- The long, slim stem between the handle and the jaws of a keyhole suture passer.
- Rear: permanently joined in a handle bore of 4.55 mm, 19 mm deep. Errors in the jaw drive, up to 0.4 mm either way, are taken up here by setting the depth.
- Front: permanently joined to the lower jaw, whose face stands 123 mm ahead of the handle and has a centring socket 4.55 mm wide and 0.5 mm deep.
- Inside: a 3.5 mm push rod slides 1.25 mm and carries 475 N of compression. It would buckle without side support.
- A flexible needle is also threaded in from the rear.
- The same 475 N pulls on the shaft.
- It passes a 6 mm cannula, and is flushed and steamed at 134 °C.
- 1,500 a year.

The push rod sets the bore: 3.7 mm leaves it 0.2 mm of play, so the tube holds it straight when it tries to buckle. A 0.4 mm wall brings the outside to 4.5 mm, a slip fit with a braze gap in the handle. The wall's 5.15 mm² carries 475 N at 92 MPa.

The tube is 141.5 mm long: 123 mm in the open, 0.5 mm in the jaw's socket and 18 mm in the handle. That stops it 1 mm short of the bore's shoulder, so its depth can be set either way.

Brazing would soften cold-drawn 304. I use 420 tube, welded to the jaw while soft, with preheat, and hardened by the brazing heat itself.

It is drawn tube cut to length. The only other cut is a 90° countersink at the rear, opening to 4.2 mm, so that the needle's point doesn't catch on the edge.

CAD program (OpenSCAD, mm):

```openscad
// Shaft.

$fn = 96;

SHAFT_BORE_DEPTH = 19;
SHAFT_D = 4.5;
SHAFT_WALL = 0.4;
SHAFT_FUNNEL_D = 4.2;
SHAFT_SETTING = 1;  // the shaft stands clear of its bore's shoulder, so that its depth can be set either way
SHAFT_FROM = SHAFT_SETTING - SHAFT_BORE_DEPTH;
SEAM = 123;
SOCKET_DEPTH = 0.5;  // centres the shaft; its lip melts into the weld

module shaft() {
    outer_r = SHAFT_D / 2;
    inner_r = outer_r - SHAFT_WALL;
    funnel_r = SHAFT_FUNNEL_D / 2;
    end = SEAM + SOCKET_DEPTH;

    rotate([0, 90, 0])
        rotate_extrude()
            polygon([
                [funnel_r, SHAFT_FROM],
                [outer_r, SHAFT_FROM],
                [outer_r, end],
                [inner_r, end],
                [inner_r, SHAFT_FROM + funnel_r - inner_r]
            ]);
}

shaft();
```
